- Yearly need: 20,000.
- The part joins a soft silicone suction cup to a gripper's vacuum port and leads the air through.
- Datum: the face on which the cup's 12.8 mm hub bears.
- Cup, below the datum, as moulded: neck 5.5 mm across, from 0.2 mm above the datum to 3 mm below; then a 10.5 mm groove, 0.7 mm high, tapering to a 7.5 mm port. The neck can stretch to twice its diameter.
- In use the work rises to 7.0 mm below the datum, and metal must not touch it.
- Port, above the datum: G1/8 to ISO 228-1, 8 mm of thread, with a flat sealing ring 10 x 13 x 1.5 mm. The port face is at most 8.5 mm above the datum.
- Loads: 70 N pull from the cup; 5 N m of tightening with an open spanner 6 mm thick.
- Air: up to 15 l/min as suction begins, dying away as the vacuum deepens, to -0.95 bar at most. Indoors, dry.
- Cups are changed with this part left in the port.

Everything here is round except the spanner flats, so the part is turned from drawn 13 mm hexagon bar, in free-cutting brass with nickel plating.

Towards the cup, a 6 mm stem carries an 11 mm head. Both are 0.5 mm over the rubber's size, so the stretch seals. The head's flat back takes the 70 N on 53 mm², or 1.3 N/mm². Its rim is rounded to 0.4 mm so as not to cut the silicone, and it tapers to a 5 mm nose that enters the relaxed neck. The nose ends 6.2 mm down, 0.8 mm clear of the work.

Towards the port, a 12.8 mm collar presses the ring and a 10 mm cone centres it. An 8.3 mm relief lets the thread run home; about four turns engage. The 4.5 mm hexagon, 0.5 mm collar and 1.5 mm ring leave 6.5 mm for the spanner.

As suction begins, 15 l/min has a velocity head of only about 0.0075 bar in the 3 mm bore.

CAD program (build123d, mm):

```python
"""Fitting."""

from math import radians, tan
from build123d import *

THREAD_D = 9.728
STUD_L = 6.5  # the usual short pipe stud: about four turns engage
STUD_CHAMFER = 0.6
RELIEF_D = 8.3
RELIEF_W = 1.5  # from the collar to the thread's back chamfer
FOOT_D = 10  # 45 degree cone that centres the installer's 10 x 13 sealing ring
BORE_D = 3
EDGE_BREAK = 0.1
HEX_AF = 13
HEX_H = 4.5
HEX_CORNER_D = 14.8
HEX_CHAMFER_ANGLE = 15
COLLAR_D = 12.8
COLLAR_H = 0.5
STEM_D = 6
STEM_L = 3
HEAD_D = 11  # its flat back carries the pull
HEAD_H = 3.2
HEAD_RIM_H = 0.7
HEAD_R = 0.4  # no edge may cut the silicone
NOSE_D = 5  # tip of the lead-in cone, which enters the unstretched neck
COLLAR_Z = HEX_H + COLLAR_H
FOOT_Z = COLLAR_Z + (FOOT_D - RELIEF_D) / 2
RELIEF_Z = COLLAR_Z + RELIEF_W
THREAD_Z = RELIEF_Z + (THREAD_D - RELIEF_D) / 2
TOP_Z = COLLAR_Z + STUD_L
CORNER_Z = (HEX_CORNER_D - COLLAR_D) / 2 * tan(radians(HEX_CHAMFER_ANGLE))
HEAD_Z = -STEM_L
CONE_Z = HEAD_Z - HEAD_RIM_H
NOSE_Z = HEAD_Z - HEAD_H


def rim(part, diameter, z):
    """The circular edges of that diameter at that level."""
    circles = part.edges().filter_by(GeomType.CIRCLE)
    return circles.filter_by(lambda e: abs(2 * e.radius - diameter) < 0.01 and abs(e.arc_center.Z - z) < 0.01)


def button(stem_d, head_d, top):
    """Half section of the spigot: a stem with a conical head."""
    tip_r = (NOSE_D + head_d - HEAD_D) / 2
    with BuildSketch(Plane.XZ) as section:
        Polygon((0, top), (0, NOSE_Z), (tip_r, NOSE_Z), (head_d / 2, CONE_Z), (head_d / 2, HEAD_Z),
                (stem_d / 2, HEAD_Z), (stem_d / 2, top), align=None)
        fillet(section.vertices().group_by(Axis.X)[-1], HEAD_R)
    return section.sketch


with BuildPart() as fitting:
    # Hexagon, its corners topped, and chamfered underneath
    with BuildSketch():
        RegularPolygon(HEX_AF / 2, 6, major_radius=False)
    extrude(amount=HEX_H)
    with BuildSketch(Plane.XZ):
        Polygon((0, 0), (COLLAR_D / 2, 0), (HEX_CORNER_D / 2, CORNER_Z), (HEX_CORNER_D / 2, HEX_H), (0, HEX_H), align=None)
    revolve(axis=Axis.Z, mode=Mode.INTERSECT)

    # Sealing collar
    with BuildSketch(Plane.XY.offset(HEX_H)):
        Circle(COLLAR_D / 2)
    extrude(amount=COLLAR_H)

    # Stud: conical foot, relief and thread
    with BuildSketch(Plane.XZ):
        Polygon((0, COLLAR_Z), (FOOT_D / 2, COLLAR_Z), (RELIEF_D / 2, FOOT_Z), (RELIEF_D / 2, RELIEF_Z),
                (THREAD_D / 2, THREAD_Z), (THREAD_D / 2, TOP_Z), (0, TOP_Z), align=None)
    revolve(axis=Axis.Z)
    chamfer(rim(fitting, THREAD_D, TOP_Z), STUD_CHAMFER)

    # Spigot
    revolve(button(STEM_D, HEAD_D, 0), axis=Axis.Z)

    # Air passage
    Hole(BORE_D / 2)
    chamfer(rim(fitting, BORE_D, TOP_Z) + rim(fitting, BORE_D, NOSE_Z), EDGE_BREAK)

result = fitting.part
```
